Gas released by a warming cryopump rises from a flange on the vessel and must be led sideways to a relief valve. Design the passage between them. Heights are from the flange's joint face, distances from its upright axis.
- Flange, 304 stainless: socket 16.2 mm across, facing up, floor at 3 mm and mouth at 7 mm. The hole below it is 11.5 mm.
- Valve body, 304 stainless: socket 16.2 mm across, axis level at 41.5 mm height, mouth 39 mm to the left and floor at 43 mm. Its port is 13 mm.
- The passage must be nowhere narrower than the flange's hole.
- It alone carries the valve.
- Both joints are permanent, made from outside, and tight at 1e-9 mbar.
- Pressure: atmosphere outside against vacuum; up to 20 kPa above atmosphere inside during warm-up.
- One per pump, 300 pumps a year.

A single bent tube turns the gas through 90° with no seam between its two end welds. I took 304 tube, 15.875 mm outside with a 1.5 mm wall, which fits the sockets with 0.3 mm of play and welds to both 304 parts. Its 12.9 mm bore gives 130 mm², against 104 mm² in the flange's hole.

The centreline rises 38.5 mm and runs 43 mm, from socket floor to socket floor. The bend radius is 30 mm, 1.9 times the tube's diameter, and a mandrel keeps the bore round.

That radius leaves straight ends of 8.5 and 13 mm. Each has 4 mm in its socket, so at least 4.5 mm of straight tube stands clear for the weld. A radius above 34.5 mm would start the bend inside the lower socket.

Pressure hardly loads the wall: 0.101 × 15.9 / 3 = 0.5 MPa.

The model, in OpenSCAD:

```openscad
// Elbow. Its origin is on the flange's upright axis, at the socket floor, 3 mm above the joint face.
// Values named _Z are heights from the plane that the pump stands on; PORT_R and RELIEF_X are from the pump's axis.

$fn = 192;

TOP_Z = 303;
PORT_R = 124;
STUB_H = 21;
PAD_T = 7;
ELBOW_D = 15.875;
ELBOW_WALL = 1.5;
ELBOW_R = 30;
ELBOW_SOCKET = 4;
RELIEF_X = -163;
RELIEF_Z = 365.5;
PAD_Z = TOP_Z + STUB_H;
ELBOW_Z = PAD_Z + PAD_T - ELBOW_SOCKET;
ELBOW_RISE = RELIEF_Z - ELBOW_Z;
ELBOW_RUN = -RELIEF_X - PORT_R + ELBOW_SOCKET;

eps = 0.01;

// Round bar along the elbow's centreline, each end lengthened by extra
module bent_rod(d, extra = 0) {
    // Upright leg
    translate([0, 0, -extra])
        cylinder(d = d, h = ELBOW_RISE - ELBOW_R + extra + eps);

    // Bend
    translate([-ELBOW_R, 0, ELBOW_RISE - ELBOW_R])
        rotate([90, 0, 0])
            rotate_extrude(angle = 90)
                translate([ELBOW_R, 0])
                    circle(d = d);

    // Level leg
    translate([-ELBOW_RUN - extra, 0, ELBOW_RISE])
        rotate([0, 90, 0])
            cylinder(d = d, h = ELBOW_RUN - ELBOW_R + extra + eps);
}

module elbow() {
    difference() {
        bent_rod(ELBOW_D);
        bent_rod(ELBOW_D - 2 * ELBOW_WALL, extra = 1);
    }
}

elbow();
```
